Under a drone's belly a tray carries the damped payload. One of these parts hangs the tray from the body on each side. Origin: mid-length, outermost plane of the part, level with the tray's top; x outward, y along the body, z up.

- Body: flat underside at z=36, with M3 threads at x=-8.5, y=±45. The screws are driven from below, through 6 mm holes in the tray.
- Tray: top at z=0. M3 screws come up at x=-8.5, y=±28, into press-in nuts with a 4.2 mm shank.
- A leg's wing screw turns by hand beside the part: a 14 mm circle about x=5, z=13, from y=15 to 24. It needs finger room.
- Load: 95 N downward on each part, at full thrust.
- Outdoors; 400 a year.

The part has to join two level faces 36 mm apart and leave room for tools and fingers. A channel folded from 2 mm sheet does it with two bends. 5052-H32 takes a 2 mm inner radius without cracking; 6061-T6 would need a larger one.

It is 124 mm long, with 14.5 mm flanges turned inward. The upper one has 3.4 mm holes for the body's screws. In the lower one, 6 mm holes below them let the key through, and 4.2 mm holes take the press-in nuts.

A window of 72 x 22 mm in the web lets the wing screw turn and fingers reach it. Two small windows save mass. They leave 28 mm of web in all, and both screw rows lie 7.5 mm from the web's middle. So 95 N × 7.5 mm over 18.7 mm³ is 38 MPa in bending, a fraction of the alloy's yield.

CAD program (build123d, mm):

```python
"""Tray bracket. A channel; its origin is on the outside of the web, level with the lower flange's underside."""

import math
from build123d import *

CLEARANCE = {1.6: 1.8, 2: 2.4, 2.5: 2.9, 3: 3.4, 4: 4.5}            # ISO 273 medium
DRILL_ANGLE = 140
CORE_BOTTOM = -61
FLOOR_T = 2
FLOOR_SCREW_X = 76
BRACKET_SCREW_Y = 45
SHEET_T, BEND_R = 2, 2
TRAY_Z = -101
TRAY_SCREW_Y = 28
BRACKET_X, BRACKET_TOE, BRACKET_L, BRACKET_ACCESS = 84.5, 70, 124, 6
BRACKET_WINDOWS = [(-50, 12, 16), (0, 72, 22), (50, 12, 16)]        # y, long, high; the middle one is room for fingers at the leg's screw
BRACKET_H = CORE_BOTTOM - FLOOR_T - TRAY_Z - SHEET_T
CLINCH = {3: (4.2, 6.3, 1.5), 4: (5.4, 7.9, 2)}                     # self-clinching nuts: shank, body, high
HIGH = (Align.CENTER, Align.CENTER, Align.MAX)
SIDES = (1, -1)
Z = Vector(0, 0, 1)


def facing(at, way):
    """A place whose z points along way."""
    return Plane(origin=at, z_dir=way).location


def outline(points, plane=Plane.XY, blend=0, corners=slice(None)):
    with BuildSketch(plane) as sketch:
        with BuildLine():
            Polyline(*points, close=True)
        make_face()
        if blend:
            fillet([sketch.vertices().sort_by_distance((*p, 0))[0] for p in points[corners]], blend)
    return sketch.sketch


def drilled(points, out, d, depth, pointed=False):
    """Holes into a face that looks along out."""
    tip = d / 2 / math.tan(math.radians(DRILL_ANGLE / 2))
    with Locations(*[facing(p, out) for p in points]):
        Cylinder(d / 2, depth, align=HIGH, mode=Mode.SUBTRACT)
        if pointed:
            with Locations((0, 0, -depth)):
                Cone(0, d / 2, tip, align=HIGH, mode=Mode.SUBTRACT)


toe, t = BRACKET_TOE - BRACKET_X, SHEET_T
screw = FLOOR_SCREW_X - BRACKET_X
with BuildPart() as part:
    with BuildSketch(Plane.XZ) as section:
        add(outline([(toe, 0), (0, 0), (0, BRACKET_H), (toe, BRACKET_H), (toe, BRACKET_H - t), (-t, BRACKET_H - t), (-t, t), (toe, t)]))
        fillet([v for v in section.vertices() if abs(v.X + t) < 0.01], BEND_R)
        fillet([v for v in section.vertices() if abs(v.X) < 0.01], BEND_R + t)
    extrude(amount=BRACKET_L / 2, both=True)
    with BuildSketch(Plane.YZ):
        for y, long, high in BRACKET_WINDOWS:
            with Locations((y, BRACKET_H / 2)):
                RectangleRounded(long, high, 4)
    extrude(amount=-t, mode=Mode.SUBTRACT)
    drilled([(screw, j * BRACKET_SCREW_Y, BRACKET_H) for j in SIDES], Z, CLEARANCE[3], t)
    drilled([(screw, j * BRACKET_SCREW_Y, 0) for j in SIDES], -Z, BRACKET_ACCESS, t)
    drilled([(screw, j * TRAY_SCREW_Y, 0) for j in SIDES], -Z, CLINCH[3][0], t)

result = part.part
```
